- Houses a pump propeller in a pool robot and shapes its outflow into a jet.
- Datum: mounting plane on four bosses; z along the flow, y up.
- Bosses at (±33, ±16), for 2.9 mm screws. The pod's wall is 13 mm behind the plane, at z = -13; water enters through that gap from the sides and below. Above y = 21 the pod's flange closes it.
- Propeller: 50 mm across, from z = 7.5 to 21.5. Its shaft ends at z = 28.5.
- A nozzle collar with a bore of radius 28.8 turns ±40° round the duct's end, from z = 43 outward. Ribs in the collar begin at z = 50.5, so the duct must end before that.
- Flow: 115 l/min; the jet should leave at 1.4 m/s or more.
- The 5.6 mm child probe must not reach the blades from the outlet. The intake lies inside the housing, which users open from below by hand to empty the filter; there, larger objects must be kept out.
- Chlorinated water. 80,000 a year.

The outlet guard governs the inside. It stands at z = 35, clear of the shaft's end: a hub, two rings and five spokes, spaced so that every ring-shaped opening is 5.4 mm wide, under the probe's 5.6.

Behind it the bore narrows in a cone from 52 to 43.5 mm, and a lip of 1 mm brings it to 41.5. 115 l/min through 13.5 cm² gives a mean of 1.42 m/s. A bore of 42 mm would give 1.38 m/s at the same flow, 1% short of the 1.4 asked for. The spokes run on into the cone and tie the outer ring to it.

Outside, the end has a radius of 28.5 mm, so the collar turns on it with 0.3 mm of play and little water escapes. A groove between this sleeve and the cone avoids a thick lump of plastic.

On the intake side, 20 fins 2 mm thick reach back 11 mm into the gap, evenly spaced from 36° above the level on one side, round the bottom, to 36° above it on the other. That leaves gaps of 5.2 mm, under the probe's 5.6. With only 12 fins, gaps of up to 12 mm would remain between them and the bosses, which stop larger objects but not a small finger. With the housing open, such a finger could reach the blades, and a small child heeds no warning. Against 12 fins, the 20 narrow the intake by about a tenth, so the flow must be measured again: through 41.5 mm the jet needs 114 l/min to leave at 1.4 m/s. The robot must also carry a warning to switch it off first.

One ASA injection moulding does it all, its core reaching through the guard's outer openings to form the cone.

CAD program (FreeCAD, mm):

```python
"""Duct."""

import math
import FreeCAD as App
import Part
from FreeCAD import Vector

wall = 2.5
clear_s = 3.3
spigot_bore_r = 28.8
duct_len = 49
duct_r = 26
guard_z = 35
duct_screws = [(y, z) for y in (-33, 33) for z in (-16, 16)]
guard_hub_r, guard_rings, guard_ring_t = 6.6, (12.8, 19.8), 1.6  # openings of 5.4 stop the child's finger probes of IEC 61032
guard_top, guard_spokes = guard_z + 5, 5
jet_r, jet_wall, jet_lip = 20.75, 2, 1  # behind the guard the duct narrows to the nozzle that speeds up the jet: 1.42 m/s at 115 l/min
fin_angles = [36 - k * 252 / 19 for k in range(10)]  # on each side, from the level; 20 fins over 252 degrees leave gaps of 5.2, which stop those probes too
seam_angle = 19.5  # here a spoke and a screw tab cover the seams of the round faces


def slope(degrees):
    return math.tan(math.radians(degrees))


def turned(*profile, seam=seam_angle):
    """A body of revolution about z through the points (radius, z)."""
    points = [Vector(r, 0, z) for r, z in profile]
    face = Part.Face(Part.makePolygon(points + points[:1]))
    body = face.revolve(Vector(0, 0, 0), Vector(0, 0, 1), 360)
    return body.rotated(Vector(0, 0, 0), Vector(0, 0, 1), seam)


def outline(length, width, corner, z):
    """A rectangle about the z axis, with round corners if corner is not 0."""
    x, y = length / 2 - corner, width / 2 - corner
    centres = [Vector(x, y, z), Vector(-x, y, z), Vector(-x, -y, z), Vector(x, -y, z)]
    if not corner:
        return Part.makePolygon(centres + centres[:1])
    arcs = [Part.makeCircle(corner, c, Vector(0, 0, 1), 90 * i, 90 * i + 90) for i, c in enumerate(centres)]
    edges = []
    for arc, following in zip(arcs, arcs[1:] + arcs[:1]):
        edges += [arc, Part.makeLine(arc.Vertexes[-1].Point, following.Vertexes[0].Point)]
    return Part.Wire(edges)


def block(length, width, corner, z0, z1, draft=1.0):
    """A block with round corners, of these sizes at z0, that narrows toward z1."""
    less = abs(z1 - z0) * slope(draft)
    start = outline(length, width, corner, z0)
    end = outline(length - 2 * less, width - 2 * less, corner - less if corner else 0, z1)
    return Part.makeLoft([start, end], True, True)


def polar(shape, radius, angle):
    """The shape moved out along x by the radius, then turned about z."""
    return shape.translated(Vector(radius, 0, 0)).rotated(Vector(0, 0, 0), Vector(0, 0, 1), angle)


def jet_pocket():
    """The ring of room between the guard's outer ring and the nozzle's cone; it reaches into both."""
    ring, lip_z = guard_rings[-1], duct_len - jet_wall
    return turned((ring, guard_z), (duct_r + 1, guard_z), (duct_r + 1, guard_top), (jet_r + jet_lip + 0.5, lip_z + 0.5), (jet_r, lip_z), (ring + guard_ring_t / 2, guard_top), seam=0)


def make_duct():
    out_r, lip_z, groove_z = spigot_bore_r - 0.3, duct_len - jet_wall, duct_len - 4.5
    duct = turned((duct_r + 2.5, 0), (duct_r + 7, 0), (duct_r + 6.9, wall), (out_r + 0.7, wall), (out_r, duct_len - 0.6), (out_r - 0.6, duct_len), (out_r - 1.5, duct_len), (out_r - 1.6, groove_z), (out_r - 2.8, groove_z),
                  (jet_r + jet_wall + 0.1, duct_len), (jet_r + 0.1, duct_len), (jet_r, lip_z), (jet_r + jet_lip, lip_z), (duct_r, guard_top), (duct_r + 0.5, 3), (duct_r + 1.2, 1))
    for y, z in duct_screws:
        tab = polar(block(11, 8, 3.5, 0, wall, 2), math.hypot(y, z) - 1.5, math.degrees(math.atan2(z, y)))
        duct = duct.fuse(tab).removeSplitter()
        duct = duct.cut(Part.makeCylinder(clear_s / 2, 2 * wall + 1, Vector(y, z, -wall - 0.5)))

    # Inlet fins and outlet guard keep fingers from the propeller
    fins = [polar(block(3.6, 2, 0, 1, -11), duct_r + 4.7, angle) for angle in (*fin_angles, *(180 - a for a in fin_angles))]
    duct = duct.fuse(fins).removeSplitter()
    spoke_angles = [90 + k * 360 / guard_spokes for k in range(guard_spokes)]
    spokes = [polar(block(guard_rings[-1] - 4, 2, 0, guard_z, guard_top, 3), guard_rings[-1] / 2 + 2, angle) for angle in spoke_angles]
    duct = duct.fuse(spokes).removeSplitter()
    for r, foot, top in zip(guard_rings, (0, 0.1), (0.1, 0)):
        ring = turned((r - guard_ring_t / 2, guard_z), (r + guard_ring_t / 2 - foot, guard_z), (r + guard_ring_t / 2 - top, guard_top), (r - guard_ring_t / 2 + 0.1, guard_top))
        duct = duct.fuse(ring).removeSplitter()
    # outside the outer ring the spokes run on into the cone
    pocket = jet_pocket()
    outer_spokes = [polar(block(10, 2.2, 0, duct_len, guard_z), jet_r + 2, angle).common(pocket) for angle in spoke_angles]
    duct = duct.fuse(outer_spokes).removeSplitter()
    hub = turned((0, guard_z + 6), (2.4, guard_z + 5), (4.2, guard_z), (guard_hub_r, guard_z), (guard_hub_r - 0.4, guard_z + 5), (3, guard_z + 8), (0, guard_z + 8.5))
    return duct.fuse(hub).removeSplitter()


result = make_duct()
Part.show(result)
```
